- Holds a guide roller under a carriage plate and sets how hard it grips the rail. It must move the roller at least 0.25 mm each way, then lock.
- Roller: bore 6 mm, 10 mm wide, inner ring 9.5 mm outside. Its lower face is the datum; its upper face rests on the plate.
- Plate: hole of 5.02 mm from 10 to 15.5 above the datum, then a 13 mm bore up to the top face at 21.5. Nothing may stand above that face.
- Nut: M5, 4.7 mm high, at the bottom of the bore.
- Below the roller 3.5 mm is free. The fitter turns the stud from there.
- Load: 150 N along the axis in work, about 1.7 kN in a run-in.
- 1,600 a year, for dry indoor use.

Turning the stud has to shift the roller, so the 5.98 mm journal stands 0.45 mm off the axis of the threaded end. That exceeds the 0.25 mm asked for. It is also near the limit: the 5 mm shank must stay inside the journal's outline, which allows 0.49 mm, or the roller could not slip on.

The journal is 9.6 mm long in a 10 mm roller, so the head clamps the inner ring against the plate. The head is 9.5 mm across, like that ring, and 3 mm high, with a 3 mm hexagon socket for setting.

A plain shank turns in the plate's hole. A 4 mm neck follows, then M5 thread to 21 mm, half a millimetre below the top face.

Clamping with 3 kN keeps the joint closed against 1.7 kN. In the neck's 12.6 mm² that is 240 MPa, so I turn the stud from 42CrMo4 and nickel-plate it.

The model, in build123d:

```python
"""Eccentric stud."""

import math
from build123d import *

EDGE = 0.5
DRILL_POINT = 118
STUD_HEAD_D, STUD_HEAD_H, STUD_JOURNAL_D, STUD_JOURNAL_L, STUD_L = 9.5, 3, 5.98, 9.6, 21
STUD_THREAD, STUD_NECK_D, STUD_NECK_L, STUD_KEY, STUD_SOCKET = 5, 4, 1.5, 3, 2.5
THROW = 0.45
ECCENTRIC_SHANK = 3.5
UP, DOWN = (Align.CENTER, Align.CENTER, Align.MIN), (Align.CENTER, Align.CENTER, Align.MAX)
CUT = Mode.SUBTRACT


def facing(point, normal, x_dir=None):
    """A place on a face, with its z pointing out of the metal."""
    return Plane(point, x_dir=x_dir, z_dir=normal).location


def point_length(d):
    return d / 2 / math.tan(math.radians(DRILL_POINT / 2))


def drilled(d, depth):
    """Blind holes at the current locations, with the drill's point."""
    Cylinder(d / 2, depth, align=DOWN, mode=CUT)
    with Locations((0, 0, -depth)):
        Cone(0, d / 2, point_length(d), align=DOWN, mode=CUT)


throw = THROW
shank = ECCENTRIC_SHANK

neck = STUD_JOURNAL_L + shank
with BuildPart() as part:
    Cylinder(STUD_HEAD_D / 2, STUD_HEAD_H, align=DOWN)
    chamfer(part.edges().sort_by(Axis.Z)[0], EDGE)
    Cylinder(STUD_JOURNAL_D / 2, STUD_JOURNAL_L, align=UP)
    with Locations((throw, 0, 0)):
        Cylinder(STUD_THREAD / 2, neck, align=UP)
        Cylinder(STUD_NECK_D / 2, STUD_L, align=UP)
        with Locations((0, 0, neck + STUD_NECK_L)):
            Cylinder(STUD_THREAD / 2, STUD_L - neck - STUD_NECK_L, align=UP)
    chamfer(part.edges().sort_by(Axis.Z)[-1], EDGE)
    with Locations(facing((0, 0, -STUD_HEAD_H), (0, 0, -1))):
        drilled(STUD_KEY, STUD_SOCKET + 1)
    with BuildSketch(Plane.XY.offset(-STUD_HEAD_H)):
        RegularPolygon(STUD_KEY / 2, 6, major_radius=False)
    extrude(amount=STUD_SOCKET, mode=CUT)

result = part.part
```
